- Output terminal of a capacitor welding supply. It carries the current between a copper link inside the case and a cable lug outside.
- Datum: the link's front face, y = 0, on the terminal's axis. The link is 6 mm thick, with two M4 threads at (8.5, 8.5) and (-8.5, -8.5).
- An insulating plate surrounds the terminal. Its front face is 11 mm from the datum, and its window is 29 mm square with 2.5 mm corner radii.
- The lug has an 18 mm round pad, 3 mm thick, held by an M8 x 16 bolt with a 2 mm washer. Its barrel is 14 mm in diameter, with its axis 7.5 mm in front of the pad's rear face. Keep the barrel at least 8 mm off the plate.
- Pulses up to 8 kA for at most 10 ms.
- Fitted and removed from outside the case. Indoor air.
- 200 a year.

The terminal must give two flat, low-resistance contacts and be fixed from the front. A square copper block does both: 28 mm across with 2 mm corner radii, which leaves 0.5 mm a side in the window.

It is 21 mm long, so its face stands 10 mm in front of the plate and the lug's barrel clears the plate by 10.5 mm. The resistance is about 0.5 µΩ, or 4 mV at 8 kA.

The M8 thread is 14 mm deep. Lug and washer use 5 mm of the bolt, so 11 mm engages. The drilled hole ends 2 mm short of the rear, which keeps that contact face whole round the axis.

Two M4 screws pass through on the diagonal. Their counterbores are 6 mm deep for 4 mm heads, because the lug's pad overlaps the recesses. The remaining 15 mm grip lets a 20 mm screw take 5 mm of the link's thread.

The block is milled from bar and nickel-plated, so that the contact faces do not tarnish.

The model, in FreeCAD:

```python
"""Minus post. Here y = 0 is the outer face, under the lug, and y runs into the case: the link's front face, the brief's datum, lies at y = 21."""

import FreeCAD as App
import Part
from FreeCAD import Vector
from math import radians, tan

Y = Vector(0, 1, 0)
SIDES = (-1, 1)
PITCH = {3: 0.5, 4: 0.7, 5: 0.8, 6: 1, 8: 1.25, 10: 1.5, 12: 1.75, 18: 1}
CLEAR = {3: 3.4, 4: 4.5, 5: 5.5, 6: 6.6, 8: 9}
HEAD_ROOM = {4: (7.5, 4.5), 5: (9.5, 5.5)}
POINT = 140  # angle of a drill's point
TERMINAL = 28
TERMINAL_R = 2
TERMINAL_OUT = 13
TERMINAL_SCREW = 8.5
TERMINAL_GRIP = 15
LINK_Y = 8


def counterbored(m, along, depth, spots, sink=None):
    holes = []
    for spot in spots:
        holes.append(Part.makeCylinder(CLEAR[m] / 2, depth, spot, along))
        holes.append(Part.makeCylinder(HEAD_ROOM[m][0] / 2, sink or HEAD_ROOM[m][1], spot, along))
    return holes


def pilot(d, depth):
    """Diameter and full depth of the drill that goes before a tap."""
    return round(d - PITCH[d] + 0.01, 1), depth + 3 * PITCH[d]


def tapped(m, along, depth, spot):
    d, full_depth = pilot(m, depth)
    return [
        Part.makeCylinder(m / 2, depth, spot, along),
        Part.makeCylinder(d / 2, full_depth, spot, along),
        Part.makeCone(d / 2, 0, d / 2 / tan(radians(POINT / 2)), spot + along * full_depth, along),
    ]


TERMINAL_SCREWS = [Vector(s * TERMINAL_SCREW, 0, s * TERMINAL_SCREW) for s in SIDES]


def post_holes(length):
    return tapped(8, Y, 14, Vector(0, 0, 0)) + counterbored(4, Y, length, TERMINAL_SCREWS, length - TERMINAL_GRIP)


length = TERMINAL_OUT + LINK_Y

piece = Part.makeBox(TERMINAL, length, TERMINAL, Vector(-TERMINAL / 2, 0, -TERMINAL / 2))
piece = piece.makeFillet(TERMINAL_R, [e for e in piece.Edges if e.BoundBox.YLength > length / 2])
for hole in post_holes(length):
    piece = piece.cut(hole)

result = piece.removeSplitter()
Part.show(result)
```
